A coil spring stands on a robot's base plate and pushes one arm of a rocker upward, to put weight on the drive wheel. This part passes the spring's force into the arm.

- Datum: the spring's vertical axis, with heights from the top of the base plate.
- The arm is a 15 mm steel plate. Its outer face is vertical and lies 19 mm inboard of the axis.
- An M8 x 35 screw on the axis, turned from above, sets the preload. Its tip presses on the spring's upper seat at height 53.
- Force: 500 N at rest, about 740 N with the rocker at its 3° limit.
- Room: a cover stands 34 mm outboard of the axis.
- Needed: 600 a year.

The force is small and the reach short, so a flat tongue welded to the arm is enough. It is laser cut from 10 mm S235, tapped in a jig, and coated together with the rocker.

The thickness comes from the thread: 10 mm gives the M8 preload screw more than its own diameter of engagement, with no nut or insert. Bending hardly matters. At the weld the lug is 32 mm wide, so 740 N at 19 mm gives 740 x 19 / (32 x 10²/6) = 26 MPa.

The free end is a 16 mm radius about the screw. It leaves 12 mm of metal round the thread and stays 18 mm clear of the cover. The other end is cut square, to butt on the arm's flat face.

The model, in FreeCAD:

```python
"""Spring lug. Drawn about the spring's axis, with the arm toward -x; z = 0 is the lug's underside, 78 above the top of the base plate."""

import FreeCAD as App
import Part
from FreeCAD import Vector

SIDE_X = 330
THICK = 8
ROCKER_T = 15
ROCKER_OFF = 17
ROCKER_X = SIDE_X + THICK + ROCKER_OFF
PAD_T = 10
SPRING_AT = (389, -365)
SPRING_LUG_W = 32

r = SPRING_LUG_W / 2
arm = SPRING_AT[0] - ROCKER_X - ROCKER_T

nose = Part.Arc(Vector(0, -r, 0), Vector(r, 0, 0), Vector(0, r, 0)).toShape()
sides = Part.makePolygon([Vector(0, r, 0), Vector(-arm, r, 0), Vector(-arm, -r, 0), Vector(0, -r, 0)])
profile = Part.Face(Part.Wire([nose] + sides.Edges))

lug = profile.extrude(Vector(0, 0, PAD_T))
lug = lug.cut(Part.makeCylinder(8 / 2, PAD_T))

result = lug
Part.show(result)
```
